Two 10 mm splitter cubes in a laser head send small shares of a 6 ± 0.5 mm beam to a circuit board on its right, and one block must hold them, each turned 1° so that reflections miss the laser, with a 10 × 10 × 2 mm polarizer and a 19 × 10 × 2.2 mm liquid crystal cell. The beam runs 8.1 mm above a flat pedestal; from the board's centreline the cubes stand 4.5 mm upstream and 14.5 mm downstream, the crystal is centred 10 mm upstream and 19 mm right of the beam, the polarizer stands 19 mm right of the second cube, and the board's near face is 27 mm right, with M3 holes 24 mm up- and downstream, 1.1 mm below the beam. The pedestal ends 10 mm downstream and has two M3 threads, one 14 mm upstream and 6.5 mm left of the beam, the other 4 mm downstream and 18.5 mm right of it; neighbours leave 32 mm upstream and 30 mm downstream, a sheet lid closes the top, and 1,000 a year must survive 15 g.

All the glass must keep its place relative to one beam, so it sits in nests cut into a single block of 6061-T6, 56 × 39 × 14 mm. The nests open upward for loading and to the right for the light. Their floor is 3.1 mm above the pedestal, which centres a 10 mm cube on the beam at 8.1 mm.

Each nest is 10.2 mm wide and milled 1° askew; a cube pushed against one wall takes its angle from the cut. The 2.5 mm corner radii begin beyond the cube, so its sharp corners don't ride on them. The first nest widens to 20.2 mm for the crystal.

A 7.5 mm hole leaves 0.5 mm around the widest beam. End walls about 8 mm thick take the board's M3 threads. Two M3 screws hold lid and block to the pedestal, clear of nests and beam. The downstream end overhangs by 18 mm, carried by the nest's floor and the full-height wall on its left. Black anodising cuts stray light.

CAD program (CadQuery, mm):

```python
"""Sampler block.

The beam runs toward -y above x = 0, the board stands at -x, and z is up from the pedestal.
y = 0 lies 165 mm upstream of the board's centreline.
WELL_TOP (the pedestal), BEAM and RECEIVER_Z (the board's centre) are heights above the soles of the laser head."""

import cadquery as cq

CLEAR_M3 = 3.4
WELL_TOP = 47
SAMPLER_HOLES = [(6.5, -151), (-18.5, -169)]
BLIND_DRILL = 9.5
BEAM = 55.1
GLUE = 0.1
SKEW = 1  # the nests stand so many degrees askew, and the cubes' reflections miss the laser
BLOCK, BLOCK_HEIGHT, CUBE, NEST_R, BEAM_HOLE = (-27, 12, -193, -137), 14, 10, 2.5, 7.5
LOCK_Y, REFERENCE_Y, POLARIZER_X = -160.5, -179.5, -19
LC_ROOM = 7
NEST_FLOOR = BEAM - WELL_TOP - CUBE / 2
RECEIVER_Y, RECEIVER_Z = (BLOCK[2] + BLOCK[3]) / 2, 71
RECEIVER_HOLES = [(-24, -17), (24, -17)]


def corners(x0, x1, y0, y1):
    return [(x0, y0), (x1, y0), (x1, y1), (x0, y1)]


def skewed(y):
    return cq.Workplane("XY", origin=(0, y, NEST_FLOOR)).transformed(rotate=(0, 0, -SKEW))


def nest(points, y):
    return skewed(y).polyline(points).close().extrude(BLOCK_HEIGHT).edges("|Z").fillet(NEST_R)


def sampler_nests():
    mouth, back, half, step = BLOCK[0] - 6, CUBE / 2 + NEST_R + GLUE, CUBE / 2 + GLUE, POLARIZER_X + LC_ROOM
    lock = [(mouth, -half), (back, -half), (back, half), (step, half), (step, CUBE + half), (mouth, CUBE + half)]
    return nest(lock, LOCK_Y), nest(corners(mouth, back, -half, half), REFERENCE_Y)


block = cq.Workplane("XY").polyline(corners(*BLOCK)).close().extrude(BLOCK_HEIGHT)
for pocket in sampler_nests():
    block = block.cut(pocket)

sampler_holes = cq.Workplane("XY").pushPoints(SAMPLER_HOLES).circle(CLEAR_M3 / 2).extrude(BLOCK_HEIGHT)
beam_hole = (
    cq.Workplane("XZ", origin=(0, BLOCK[3], BEAM - WELL_TOP))
    .circle(BEAM_HOLE / 2)
    .extrude(BLOCK[3] - BLOCK[2])
)
receiver_holes = (
    cq.Workplane("YZ", origin=(BLOCK[0], RECEIVER_Y, RECEIVER_Z - WELL_TOP))
    .pushPoints(RECEIVER_HOLES)
    .circle(3 / 2)
    .extrude(BLIND_DRILL)
)

result = block.cut(sampler_holes).cut(beam_hole).cut(receiver_holes)
```
